A display head sits on a stem, and this part joins them. Datum: the head's lower face; up is positive.

Stem: 304 tube, 22 x 3 mm, upper end at -17, joined for good.

Head: bore 26 mm up to 8, then 25 mm from 8.85 to 16.5, then M24 x 1.5 up to 34. It is screwed home, then backed off by up to one turn to face one of four ways, 90° apart. A set screw at height 5, with a dog 3.5 mm thick and 2.5 mm long reaching in to radius 10, must then stop it turning. An O-ring of 21.5 x 2 mm keeps water out at every setting.

Leads: a 9 mm sleeve comes up the stem. Above it, a 14.3 x 3 mm rubber bung and 15 mm of resin must hold the wires.

Load: 350 N sideways, 133 mm up and as far as 85 mm off the axis. The fitter needs a spanner hold. Outdoors; 2,000 a year.

The spanner hold suggests the stock: 32 mm hexagon bar in 304, turned, with the keyways milled. The hexagon stays 12 mm high, and a cone below it runs down to the stem, which enters a 3 mm socket.

Backing off lifts the head by up to 1.5 mm. The four keyways are 3.7 mm wide and 6.2 mm high, from 2.65 to 8.85, so the dog fits at both ends of the lift. The O-ring groove starts at 10.5, because the head's 25 mm bore then begins as high as 10.35. The groove leaves 1.6 mm for the 2 mm cord, a 20% squeeze.

A 14 x 20 mm cup on top takes bung and resin; a 10 mm hole passes the sleeve. The socket's mouth is weakest: 350 x 153 / 808 mm³ = 66 MPa. Off the axis, the pull on a single set screw would put 350 x 85 / 11.25 = 2.6 kN on one keyway, 300 MPa, which dents it: 304 yields at about 205 MPa. The head's designer is therefore asked for a second set screw like the first, with the same 3.5 x 2.5 mm dog, at height 5 on the opposite side. The keyways lie in opposite pairs, so it finds one whichever way the head faces, and each dog then bears 350 x 85 / (2 x 11.25) = 1.3 kN, or 150 MPa. Until the head has it, the pull still dents the keyway.

The model, in FreeCAD:

```python
"""Coupling."""

import math

import FreeCAD as App
import Part
from FreeCAD import Vector

PITCH = {3: 0.5, 4: 0.7, 5: 0.8, 18: 1.5, 20: 1.5, 24: 1.5, 90: 2}
STEM_D = 22
HEX_AF = 32
HEX_H = 12
CONE_H = 8
CONE_D = 26
HEX_TURN = -13
SOCKET, SOCKET_PLAY = 3, 0.2  # weld socket of the stem
NECK_MOUTH = 26
NECK_MOUTH_L = 8
NECK_BORE, NECK_BORE_L, NECK_THREAD, SPIGOT_L, NECK_SEAL_Z = 25, 16.5, 24, 31, 10.5
SET_SCREW_Z = 5  # the second set screw asked of the head would enter the opposite keyway
SET_SCREW_L = 8
KEYWAYS, KEYWAY_W, KEYWAY_RUN = 4, 3.7, 2.5
KEYWAY_Z = SET_SCREW_Z + PITCH[NECK_THREAD] / 2
CUP_D = 14
CUP_L = 20
LEAD_HOLE = 10
GROOVE_W = 2.65
GROOVE_H = 1.6
RELIEF_W = 3
NECK_D = 36
KEYWAY_R = NECK_D / 2 - SET_SCREW_L
STEM_SOCKET_R = (STEM_D + SOCKET_PLAY) / 2
SPIGOT_R, JOURNAL_R, LAND_Z, CONE_Z = NECK_BORE / 2 - 0.05, NECK_MOUTH / 2 - 0.05, NECK_BORE_L - 1.5, -HEX_H - CONE_H
COUPLING_OUT = [(NECK_THREAD / 2 - 1.2, SPIGOT_L), (NECK_THREAD / 2, SPIGOT_L - 1.2), (NECK_THREAD / 2, LAND_Z),
                (SPIGOT_R, LAND_Z - 0.5), (SPIGOT_R, NECK_MOUTH_L), (JOURNAL_R, NECK_MOUTH_L - 0.5), (JOURNAL_R, 0),
                (HEX_AF / 2, 0), (HEX_AF / 2 + 3, -1.5)]
COUPLING_CONE = [(CONE_D / 2, CONE_Z), (HEX_AF / 2 + 3, -HEX_H)]
COUPLING_IN = [(STEM_SOCKET_R, CONE_Z), (STEM_SOCKET_R, CONE_Z + SOCKET), (CUP_D / 2, CONE_Z + SOCKET)]
COUPLING_GROOVES = [(NECK_BORE / 2 - GROOVE_H, NECK_SEAL_Z, GROOVE_W), (NECK_THREAD / 2 - 1.1, LAND_Z, RELIEF_W)]
Z_AXIS = Vector(0, 0, 1)


def revolved(*outline, seam=0):
    """An outline of (radius, height) turned about z, with its seam at the given angle."""
    points = [Vector(r, 0, z) for r, z in outline]
    face = Part.Face(Part.makePolygon(points + points[:1]))
    return face.revolve(Vector(0, 0, 0), Z_AXIS, 360).rotated(Vector(0, 0, 0), Z_AXIS, seam)


def ring(outside, bore, length, z=0):
    base = Vector(0, 0, z)
    return Part.makeCylinder(outside / 2, length, base).cut(Part.makeCylinder(bore / 2, length, base))


def keyway():
    """The cutter of one keyway, on the +y side."""
    r = KEYWAY_W / 2
    low, high = KEYWAY_Z - KEYWAY_RUN / 2, KEYWAY_Z + KEYWAY_RUN / 2
    a, b = Vector(-r, KEYWAY_R, low), Vector(-r, KEYWAY_R, high)
    c, d = Vector(r, KEYWAY_R, high), Vector(r, KEYWAY_R, low)
    slot = Part.Wire([
        Part.LineSegment(a, b).toShape(),
        Part.Arc(b, Vector(0, KEYWAY_R, high + r), c).toShape(),
        Part.LineSegment(c, d).toShape(),
        Part.Arc(d, Vector(0, KEYWAY_R, low - r), a).toShape(),
    ])
    return Part.Face(slot).extrude(Vector(0, SET_SCREW_L, 0))


# Hexagon with its chamfer, cone and stem socket; the seam lies on the middle of a flat
corner_r = HEX_AF / 2 / math.cos(math.radians(30))
corners = [Vector(corner_r * math.cos(math.radians(60 * k)), corner_r * math.sin(math.radians(60 * k)), CONE_Z)
           for k in range(6)]
hexagon = Part.Face(Part.makePolygon(corners + corners[:1])).extrude(Vector(0, 0, SPIGOT_L - CONE_Z))
head = hexagon.common(revolved((CUP_D / 2, 0), *COUPLING_OUT[-2:], *COUPLING_CONE[::-1], *COUPLING_IN, seam=90))

# Neck; the seam lies in a keyway
neck = revolved((0, SPIGOT_L), *COUPLING_OUT[:-2], (0, 0), seam=-HEX_TURN)

p = head.fuse(neck)
for root, z, width in COUPLING_GROOVES:
    p = p.cut(ring(HEX_AF, 2 * root, width, z))
for k in range(KEYWAYS):
    p = p.cut(keyway().rotated(Vector(0, 0, 0), Z_AXIS, k * 360 / KEYWAYS - HEX_TURN))
p = p.cut(Part.makeCylinder(CUP_D / 2, CUP_L, Vector(0, 0, SPIGOT_L - CUP_L)))
p = p.cut(Part.makeCylinder(LEAD_HOLE / 2, SPIGOT_L))

result = p
Part.show(result)
```
